Two adjustable stop screws must be carried on top of a small actuator. Datum: the shaft's axis in the housing's top face.

The screws are M3 × 20 with lock nuts, 12.5 mm left and right of the axis, pointing rearward; their tips end 2.5 mm ahead of it, and move 1.2 mm either way in adjustment. They meet a lever whose strike faces span 2 to 8 mm up. Each blow is 70 N, straight forward. Ahead of the shaft, the lever's clamp turns within radius 9.8 mm.

The housing offers two M3 threads, 16 mm apart and 11.6 mm ahead, 5.8 mm deep, for M3 × 8 screws with 4.5 mm heads, 3 mm high, pulling 1.3 kN each. Its front face is 14 mm ahead, and the lock nuts bear in that plane. Fitters remove the part for repairs. We build 2,000 a year.

I mill a bar of 6061-T6, 32 mm long and 6.5 mm high, and anodise it. The stop threads run at half height, 3.25 mm up, where the screws' flat tips meet the lever's face.

Two lugs reach back to 5.2 mm ahead of the axis. They give each stop screw 8.8 mm of thread, and stay clear of the lever's arms when the stops are set wide.

An arc of radius 11.1 mm clears the turning clamp by 1.3 mm and leaves 2.9 mm of bar at the middle. The mounting screws' heads sit in pockets 5 mm wide, open to the front, on a 3 mm floor; that puts 5 mm of screw into the housing. Between pocket and arc only 0.5 mm of wall remains, but the clamping force goes through the floor.

At friction 0.15 each mounting screw holds 0.15 × 1,300 = 195 N. A blow lands 12.5 mm off the middle, outside the screws, so the nearer one takes 70 × (12.5 + 8) / 16 = 90 N. It holds that 2.2 times over.

The part in CadQuery (millimetres):

```python
"""Holder. Its origin lies on the shaft's axis, in the body's top face."""

import cadquery as cq

M3 = (3, 0.5)
FINE_EDGE, THREAD_EDGE = 0.15, 0.1  # broken edges
BODY_W = 19.5
REAR_Y = -5.5
FRONT_Y = REAR_Y + BODY_W
CAP_HOLE_D = 3.2
HOLDER_L, HOLDER_H, HOLDER_BACK_Y = 32, 6.5, 8.2
LUG_W, LUG_Y = 5, 5.2
HOLDER_RELIEF_R = 11.1
HOLDER_CORNER = 0.2
HOLDER_PITCH, HOLDER_SCREW_Y = 16, REAR_Y + 17.1
HEAD_POCKET_W, HOLDER_FLOOR = 5, 3
STOP_PITCH = 25
SIDES = (-1, 1)


def holder_blank():
    lugs = (
        cq.Workplane("XY", origin=(0, LUG_Y, 0))
        .pushPoints([(s * STOP_PITCH / 2, 0) for s in SIDES])
        .box(LUG_W, HOLDER_BACK_Y - LUG_Y, HOLDER_H, centered=(True, False, False))
    )
    relief = cq.Workplane("XY").circle(HOLDER_RELIEF_R).extrude(HOLDER_H)
    return (
        cq.Workplane("XY", origin=(0, HOLDER_BACK_Y, 0))
        .box(HOLDER_L, FRONT_Y - HOLDER_BACK_Y, HOLDER_H, centered=(True, False, False))
        .union(lugs)
        .edges("|Z and (<X or >X or <Y)")
        .fillet(HOLDER_CORNER)
        .cut(relief)
    )


def head_pockets():
    """The two pockets for the screw heads, open to the front."""
    return (
        cq.Workplane("XY", origin=(0, 0, HOLDER_FLOOR))
        .pushPoints([(s * HOLDER_PITCH / 2, HOLDER_SCREW_Y + HEAD_POCKET_W / 2) for s in SIDES])
        .slot2D(2 * HEAD_POCKET_W, HEAD_POCKET_W, 90)
        .extrude(HOLDER_H - HOLDER_FLOOR)
    )


screw_holes = (
    cq.Workplane("XY")
    .pushPoints([(s * HOLDER_PITCH / 2, HOLDER_SCREW_Y) for s in SIDES])
    .circle(CAP_HOLE_D / 2)
    .extrude(HOLDER_H)
)
stop_holes = (
    cq.Workplane("XZ", origin=(0, FRONT_Y, HOLDER_H / 2))
    .pushPoints([(s * STOP_PITCH / 2, 0) for s in SIDES])
    .circle(M3[0] / 2)
    .extrude(FRONT_Y - LUG_Y)
)

holder = (
    holder_blank()
    .cut(head_pockets())
    .faces(">Z")
    .edges()
    .chamfer(FINE_EDGE)
    .cut(screw_holes)
    .cut(stop_holes)
    .edges("%CIRCLE")
    .filter(lambda e: abs(e.radius() - M3[0] / 2) < 1e-4)
    .chamfer(THREAD_EDGE)
)

result = holder
```
